The fastest gear after the motor in a small actuator runs free on a fixed 1 mm steel pin at about 11,000 rpm. It is driven by a ten-tooth brass pinion at 4.65 mm centre distance, with a reduction of 2.1, and drives a 22-tooth wheel at 4.8 mm, with a reduction of 2.2. All teeth are module 0.3 at 25 degrees; the brass pinion has +0.15 profile shift and the driven wheel −0.15. Measured along the pin from the brass pinion's rear end, that pinion runs from 0 to 1.9 mm and the driven wheel from −1.85 to −0.45 mm. A fixed floor at 1.5 mm and the next gear on the pin at −2.1 mm bound the part. The motor gives 2.7 mNm at peak and 7.8 mNm stalled at 1.6 A, which the control board holds to a mean of 0.9 A. The actuator works at −10 to 60 °C. Output: 5,000 a year.

In running, speed matters more than load. The bore slides at π × 1 mm × 11,000 / 60 = 0.58 m/s, while the motor's peak puts only 2.7 / 1.5 = 1.8 N on the wheel and 2.1 times that, 3.8 N, on the part's own pinion. A stall is harder on the pinion: at 0.9 A the motor gives 7.8 × 0.9 / 1.6 = 4.4 mNm, which puts 4.4 × 2.1 / 1.5 = 6.1 N on it. Taken at the tip of one tooth, with a form factor of 0.27 and the driven wheel's width of 1.4 mm, that bends the root with 6.1 / (1.4 × 0.3 × 0.27) = 54 MPa, against a yield of about 65 MPa for acetal at room temperature. The full 7.8 mNm would make it 96 MPa, so the teeth depend on the board's limit. Warm acetal is weaker: at 60 °C it yields at about 40 MPa, so there the teeth as drawn do not stand a stall at 0.9 A. The board's limit must come down to 0.6 A. The motor then gives 7.8 × 0.6 / 1.6 = 2.9 mNm, still more than its peak in running, and the root bears 54 × 0.6 / 0.9 = 36 MPa. That leaves little in hand, and a stall in a hot gearbox is still to be tried. Acetal runs quietly and with little friction on steel, and one moulding forms both sets of teeth.

The wheel has 21 teeth and is 1.25 mm wide. The pinion behind it has ten teeth and is 2.05 mm long, so it covers the driven wheel and ends 0.05 mm from the next gear. Profile shifts of −0.15 and +0.15 keep both centre distances and save the ten-tooth pinion from undercut.

A 2.5 mm hub stands 0.1 mm ahead of the wheel, so only this small face can rub on the floor, 0.15 mm away. The 1.05 mm bore is sunk by 0.3 mm at that end, which keeps the gate's trace below the running face.

The part in build123d (millimetres):

```python
"""First gear. Acetal, free on its pin.
SUNK_X and WHEEL_X count from the actuator's rear; the part's z = 0 is at 12.3 there, level with the brass pinion's rear end.
"""

import math
from build123d import *

SUNK_X = 13.8
MODULE, PRESSURE_ANGLE = 0.3, 25  # the steeper flank gives the plastic teeth a broad root
PINION, FIRST_WHEEL, WHEEL, LAST_PINION, OUTPUT = 10, 21, 22, 14, 31
SHIFT = {PINION: 0.15, FIRST_WHEEL: -0.15, WHEEL: -0.15, LAST_PINION: 0.3, OUTPUT: -0.3}
BACKLASH = {teeth: 0.015 if shift > 0 else 0.04 for teeth, shift in SHIFT.items()}  # thinning of a tooth; the pinions keep their tip land
WHEEL_X = [(12.3, 13.55), (10.45, 11.85), (8.5, 10.0), (6.65, 8.15), (4.7, 6.3)]  # each wheel's faces, motor first
OVERHANG = 0.2  # a pinion past its wheel
FLOOR_GAP = 0.15
GEAR_BORE = 1.05
GATE_SINK = 0.3
PLASTIC_HUB_D = 2.5
SIDES = (-1, 1)


def outline(points, radii=None):
    """A polygon; radii rounds the corners that it names by their place in the list."""
    with BuildSketch(mode=Mode.PRIVATE) as sketch:
        Polygon(*points, align=None)
        for k, radius in (radii or {}).items():
            fillet(sketch.vertices().sort_by_distance(points[k])[0], radius)
    return sketch.sketch.face()


def prism(face, plane, depth, mode=Mode.ADD):
    """Extrudes a face from a plane, along its normal or, with a negative depth, against it."""
    return extrude(plane * face, amount=abs(depth), dir=plane.z_dir * math.copysign(1, depth), mode=mode)


def peg(plane, d, depth, mode=Mode.ADD, draft=0, lead=0):
    """A round boss, or with Mode.SUBTRACT a hole, from a plane's origin; lead is a chamfer at its mouth."""
    r, way = d / 2, math.copysign(1, depth)
    mouth = [(r + lead, 0), (r, way * lead)] if lead else [(r, 0)]
    section = outline([(0, 0), *mouth, (r - abs(depth) * math.tan(math.radians(draft)), depth), (0, depth)])
    return revolve(plane * (Plane.XZ * section), Axis(plane.origin, plane.z_dir), mode=mode)


def tip_radius(teeth):
    return MODULE * (teeth / 2 + 1 + SHIFT[teeth])


def gear_outline(teeth):
    """Involute spur teeth with rounded roots, the first on the x axis."""
    alpha, pitch = math.radians(PRESSURE_ANGLE), MODULE * teeth / 2
    base, tip = pitch * math.cos(alpha), tip_radius(teeth)
    root = tip - 2.25 * MODULE
    thick = MODULE * (math.pi / 2 + 2 * SHIFT[teeth] * math.tan(alpha)) - BACKLASH[teeth]
    foot = root + 0.25 * MODULE
    involute = lambda a: math.tan(a) - a
    half = lambda r: thick / (2 * pitch) + involute(alpha) - involute(math.acos(min(base / r, 1)))
    polar = lambda r, a: (r * math.cos(a), r * math.sin(a), 0)
    start = max(base, foot)
    flank, step, edges = [start, 0.6 * start + 0.4 * tip, tip], 2 * math.pi / teeth, []
    for a in (k * step for k in range(teeth)):
        for side in SIDES:
            edges.append(Edge.make_three_point_arc(*(polar(r, a + side * half(r)) for r in flank)))
            if foot < base:
                edges.append(Edge.make_line(polar(foot, a + side * half(base)), polar(base, a + side * half(base))))
        edges.append(Edge.make_three_point_arc(*(polar(tip, a + k * half(tip)) for k in (-1, 0, 1))))
        edges.append(Edge.make_three_point_arc(polar(foot, a + half(start)), polar(root, a + step / 2), polar(foot, a + step - half(start))))
    return Face(Wire.combine(edges)[0])


def teeth_between(teeth, low, high):
    return prism(gear_outline(teeth), Plane.XY.offset(low), high - low)


def face_width(stage):
    return WHEEL_X[stage][1] - WHEEL_X[stage][0]


def pinion_length(stage):
    """A pinion spans the next wheel and ends just short of what lies behind that."""
    return WHEEL_X[stage][0] - WHEEL_X[stage + 1][0] + OVERHANG


stage = 0
teeth = FIRST_WHEEL

hub = SUNK_X - FLOOR_GAP - WHEEL_X[stage][0]
with BuildPart() as gear:
    teeth_between(teeth, 0, face_width(stage))
    teeth_between(PINION, -pinion_length(stage), 0)
    peg(Plane.XY, PLASTIC_HUB_D, hub)
    peg(Plane.XY.offset(hub), GEAR_BORE, -hub - pinion_length(stage), Mode.SUBTRACT, lead=GATE_SINK)

result = gear.part
```
